A screw actuator tilts the head of a wind tunnel support by pushing on a pin above the pitch axis. Two of these parts, one each side, carry the pin joint.

Datum: the pitch axis, head level.
- Below: the flat top of a steel block, 125 mm above the axis, from 55 mm upstream to 35 mm downstream.
- Pin centre: 225 mm above the axis. A 19.95 mm stub pin enters from outside; its flange takes two M6 screws, 20 mm upstream and downstream of the centre.
- Between the two parts turns a 100 mm wide block; leave 1 mm each side. Its bushes, 20 mm long, sit flush with its sides.
- Peak push or pull is 25 kN over the pair, nearly level.
- Both pins must line up.
- Two a year.

Each side takes 12.5 kN at the pin, 100 mm above the block. A flat plate on edge is stiff in that direction and is laser cut in one pass.

The plate is 20 mm S355, with a foot 80 mm wide that stays 5 mm inside the block's edges for the weld. Bending there is 1.25·10⁶ / (20 × 80² / 6) = 59 MPa. The bush sits 21 mm inboard of the plate's middle, so the plate also twists: 29 MPa of shear, about 77 MPa combined.

The upstream side tapers, and the downstream side runs straight up, to a 32 mm radius round the pin. That leaves 9 mm outside each M6 thread and 7 mm between thread and hole. The pin bears on its 20 mm hole at 31 MPa on average and, because it overhangs, at up to about 230 at the inner edge, which S355 carries.

Welding would pull two finished holes out of line, so the pair is reamed together afterwards.

The part in FreeCAD (millimetres):

```python
"""Pitch lever, drawn lying flat: from the pitch axis, x runs downstream and y up."""

import FreeCAD as App
import Part
from FreeCAD import Vector

PIN_D = 20
LUG_T, LUG_R = 20, 32
GIMBAL = (270, 250)
GIMBAL_Z = (-35, 55)
LEVER_PIN = (0, 225)
LEVER = [(-GIMBAL_Z[1] + 5, GIMBAL[1] / 2), (-GIMBAL_Z[0] - 5, GIMBAL[1] / 2), (LUG_R - 2, LEVER_PIN[1]), (2 - LUG_R, LEVER_PIN[1])]
PIVOT_SCREWS = [(-20, 0), (20, 0)]


def lug_holes(pin):
    holes = [Part.makeCylinder(PIN_D / 2, LUG_T, Vector(*pin, 0))]
    for x, y in PIVOT_SCREWS:
        holes.append(Part.makeCylinder(6 / 2, LUG_T, Vector(pin[0] + x, pin[1] + y, 0)))
    return holes


def lug_blank(shape, pin, t):
    points = [Vector(x, y, 0) for x, y in shape]
    arm = Part.Face(Part.makePolygon(points + points[:1])).extrude(Vector(0, 0, t))
    lug = Part.makeCylinder(LUG_R, t, Vector(*pin, 0))
    return arm.fuse(lug).removeSplitter()


result = lug_blank(LEVER, LEVER_PIN, LUG_T).cut(lug_holes(LEVER_PIN))
Part.show(result)
```
